Small hydraulic cylinders with a barrel of 50 mm outside diameter and 5 mm wall need a hose connection at each end. This part makes it.

Interfaces, from the barrel's surface over a 5 mm radial oil hole:
1. A hollow G 1/4 bolt enters 10 mm deep and mustn't touch the barrel.
2. A bonded seal, 20.6 mm across, needs a flat face square to the hole.
3. The barrel's wall mustn't be thinned, and its honed bore mustn't be scored or distorted more than needed.

Pressure reaches 330 bar on the rod side. The cylinder works inside a tine with little headroom, so keep the connection low. Each grapple has eight, which makes 800 a year.

The barrel's 5 mm wall is too thin for the thread, so a separate boss is welded on. It is turned from S355 bar, tapped G 1/4 right through, and given a saddle of 25 mm radius with a ball cutter. The saddle sits on the barrel's full wall, so nothing is cut from the tube except the oil hole. A pin through that hole centres the boss for welding.

Height follows from the bolt. From barrel to seal face there are 12 mm, so a 10 mm stud stops 2 mm short of the barrel.

Diameter follows from the seal. At 22 mm, less a 0.5 mm chamfer, the flat is 21 mm wide and takes the whole 20.6 mm seal. The wall round the thread is then 4.4 mm, and at 330 bar sees 33 × (22² + 13.2²) / (22² − 13.2²) = 70 MPa.

The model, in CadQuery:

```python
"""Port boss. Its saddle, along X, sits on the barrel; a pin through the oil hole centres it for welding.
Z points away from the barrel, whose surface over the oil hole lies at z = 3."""

import cadquery as cq

EDGE = 0.5
BARREL_D = 50
PORT_D, PORT_HEIGHT, PORT_SADDLE = 22, 15, 3  # it rides on the barrel's full wall
PORT_SEAT = BARREL_D / 2 - PORT_SADDLE
G14 = 13.16

barrel = (
    cq.Workplane("YZ", origin=(0, 0, -PORT_SEAT))
    .circle(BARREL_D / 2)
    .extrude(PORT_D, both=True)
)

boss = (
    cq.Workplane("XY")
    .circle(PORT_D / 2)
    .extrude(PORT_HEIGHT)
    .faces(">Z")
    .edges()
    .chamfer(EDGE)
    .faces(">Z")
    .workplane()
    .hole(G14)
    .cut(barrel)
)

result = boss
```
